Forty posts a year, four for each progressive stamping die, are to keep the die's two halves in line. A post stands in a 40 mm bore through the 50 mm lower shoe and carries a ball cage 80 mm long, 39 mm inside, that runs on a 38 mm diameter, below it the cage's spring (46 mm outside, 2.5 mm wire), and on its end a 46 mm disc with an M8 screw, together 8.4 mm high, that stops the cage. At the bottom of the stroke a bush in the upper half reaches down to 81.8 mm above the shoe and the press slide to 173.8 mm; the bush should be over the cage for at least the last 60 mm and drives the cage at half its own speed, with 0.01 mm of preload on the balls, in oil, 40 times a minute for 1.5 million strokes.

What counts here is a true, hard track for the balls and a firm stand in the shoe. The post is turned from 100Cr6 and ground. Only the ball track is induction hardened, to 60 HRC, so the seat and the M8 thread stay tough.

It rises 150 mm above the shoe, so cage and bush overlap for 150 - 81.8 = 68.2 mm. The cage rolls down 34.1 mm at most. A step to 40 mm diameter, 30 mm above the shoe, would stop it after 40 mm. The same step centres the spring, which is 41 mm wide inside.

A flange of 50 x 8 mm sets the post's height on the shoe and carries the spring. Below it, the seat is 40.05 mm in diameter for a press fit. It is 48 mm long, so it ends 2 mm inside the shoe, and its last 3 mm taper to start it in the bore. The M8 thread is 16 mm deep.

The part in FreeCAD (millimetres):

```python
"""Guide post."""

import FreeCAD as App
import Part
from FreeCAD import Vector

EDGE = 1
THREAD = {4: 0.7, 6: 1, 8: 1.25, 10: 1.5, 12: 1.75, 16: 2, 24: 3}
POST_D, POST_H, POST_SEAT_D, POST_SEAT, FLANGE_D, FLANGE_H = 38, 150, 40, 48, 50, 8
CAGE_L = 80
RETAINER_TAP = 16
CAGE_TRAVEL, SPIGOT_D = 40, 40  # the spigot centres the spring and stops the cage
SPIGOT_Z = POST_H - CAGE_L - CAGE_TRAVEL
GUIDE_TIGHT = 0.05


def tapped(shape, mouths, d, depth):
    """Blind threads, drilled three pitches deeper; each mouth's z axis points out of the metal."""
    down = Vector(0, 0, -1)
    thread = Part.makeCylinder(d / 2, depth, Vector(), down)
    drill = Part.makeCylinder((d - THREAD[d]) / 2, depth + 3 * THREAD[d], Vector(), down)
    for mouth in mouths:
        for tool in (thread, drill):
            shape = shape.cut(tool.transformed(mouth.toMatrix()))
    return shape


def turned(profile):
    points = [Vector(d / 2, 0, z) for d, z in profile]
    face = Part.Face(Part.makePolygon(points + points[:1]))
    return face.revolve(Vector(), Vector(0, 0, 1), 360)


def nose(d, z, lead=EDGE, taper=EDGE):
    """The start of a profile: an end face at z with its lead-in."""
    return [(0, z), (d - 2 * taper, z), (d, z - lead)]


POST = (nose(POST_D, POST_H) + [(POST_D, SPIGOT_Z), (SPIGOT_D, SPIGOT_Z), (SPIGOT_D, FLANGE_H), (FLANGE_D, FLANGE_H)]
        + [(FLANGE_D, 0), (POST_SEAT_D + GUIDE_TIGHT, 0)] + nose(POST_SEAT_D + GUIDE_TIGHT, -POST_SEAT, -3)[::-1])

post = turned(POST)
post = tapped(post, [App.Placement(Vector(0, 0, POST_H), App.Rotation())], 8, RETAINER_TAP)

result = post
Part.show(result)
```
